A gloved hand pulls, pushes and twists this knob to work a fuel priming pump on an earthmoving machine. From the end of its hub, a brass insert fills its centre to 16 mm deep, 11 mm in diameter with a 10 mm neck from 6 to 8 mm, and a spring of 14.2 mm outside diameter presses on the hub's end around it; the knob may extend 37 mm from there and must stay within a 50 mm circle. It takes 250 N of pull or push, 3 N m of twist and 150 N sideways, in sun, rain, diesel and up to 100 °C, and 10,000 are needed a year.

Heat and diesel point to phenolic, compression moulded round the insert; 10,000 a year pays for the mould.

A hand needs an edge to pull and ribs to twist. The 43.5 mm flange gives the fingers a back to pull on. Twelve rounded ribs on a 38 mm cap reach 21.3 mm from the axis for the twist. The whole knob is 27 mm long.

The mould parts at the flange's back, and all walls along the pull lean 1 degree. A hollow 4 mm deep, cored into the back round the hub, thins the cap there from about 10 mm to 6 mm.

The hub is 18.5 mm across. That covers the 14.2 mm spring and leaves 3.75 mm of phenolic round the insert. Material that fills the insert's neck takes the pull on a 16.5 mm² ring, about 15 MPa at 250 N.

CAD program (CadQuery, mm):

```python
"""Knob. z = 0 is the hub's end; the mould parts at the flange's back."""

from math import radians, tan
import cadquery as cq

HUB_D = 18.5
HUB_L = 16
HUB_ROUND = 1
FLANGE_D, FLANGE_T, CAP_D, CAP_L, DOME, CAP_ROUND = 43.5, 1.5, 38, 7, 2.5, 0.6
RIBS, RIB_D, RIB_REACH, RIB_L, RIB_ROUND = 12, 7.4, 21.3, 6, 0.8
KNOB_DRAFT = 1
HOLLOW_D, HOLLOW_L, HOLLOW_ROUND = 31, 4, 1  # cored back
INSERT_D, INSERT_L, INSERT_NECK_D, INSERT_NECK = 11, 16, 10, (6, 8)  # knurled
INSERT_RIM_D, INSERT_RIM_L = 11.5, 1.5  # the insert's collar, which centres the lock spring
EDGE = 0.3


def round_piece(*corners):
    """A round piece, from corners (diameter, z)."""
    return cq.Workplane("XZ").polyline([(d / 2, z) for d, z in corners]).close().revolve()


def insert_outline():
    low, high = INSERT_NECK
    return [(0, -INSERT_RIM_L), (INSERT_RIM_D - 2 * EDGE, -INSERT_RIM_L), (INSERT_RIM_D, EDGE - INSERT_RIM_L),
            (INSERT_RIM_D, 0), (INSERT_D, 0), (INSERT_D, low), (INSERT_NECK_D, low), (INSERT_NECK_D, high),
            (INSERT_D, high), (INSERT_D, INSERT_L - EDGE), (INSERT_D - 2 * EDGE, INSERT_L), (0, INSERT_L)]


lean, front, floor = tan(radians(KNOB_DRAFT)), HUB_L + FLANGE_T, HUB_L + HOLLOW_L
rib = cq.Workplane(
    obj=cq.Solid.makeCone(RIB_D / 2, RIB_D / 2 - lean * RIB_L, RIB_L, cq.Vector(RIB_REACH - RIB_D / 2, 0, front))
)
rib = rib.faces(">Z").edges().fillet(RIB_ROUND)

cap = CAP_D / 2 - lean * CAP_L
knob = (
    cq.Workplane("XZ")
    .moveTo(0, 0)
    .lineTo(HUB_D / 2, 0)
    .lineTo(HUB_D / 2 + lean * HUB_L, HUB_L)
    .lineTo(FLANGE_D / 2, HUB_L)
    .lineTo(FLANGE_D / 2 - lean * FLANGE_T, front)
    .lineTo(CAP_D / 2, front)
    .lineTo(cap, front + CAP_L)
    .radiusArc((0, front + CAP_L + DOME), -(cap**2 + DOME**2) / (2 * DOME))
    .close()
    .revolve()
)
for z, radius in ((0, HUB_ROUND), (front, EDGE), (front + CAP_L, CAP_ROUND)):
    rims = knob.edges("%CIRCLE").filter(lambda e: abs(e.Center().z - z) < 0.01)
    knob = rims.sort(lambda e: e.radius())[-1].fillet(radius)

for i in range(RIBS):
    knob = knob.union(rib.rotate((0, 0, 0), (0, 0, 1), i * 360 / RIBS))

hollow = round_piece((HUB_D + 2 * lean * HUB_L, HUB_L), (HOLLOW_D, HUB_L), (HOLLOW_D - 2 * lean * HOLLOW_L, floor),
                     (HUB_D + 2 * lean * floor, floor))
knob = knob.cut(hollow.faces(">Z").edges().fillet(HOLLOW_ROUND))
knob = knob.cut(round_piece(*insert_outline()))

result = knob
```
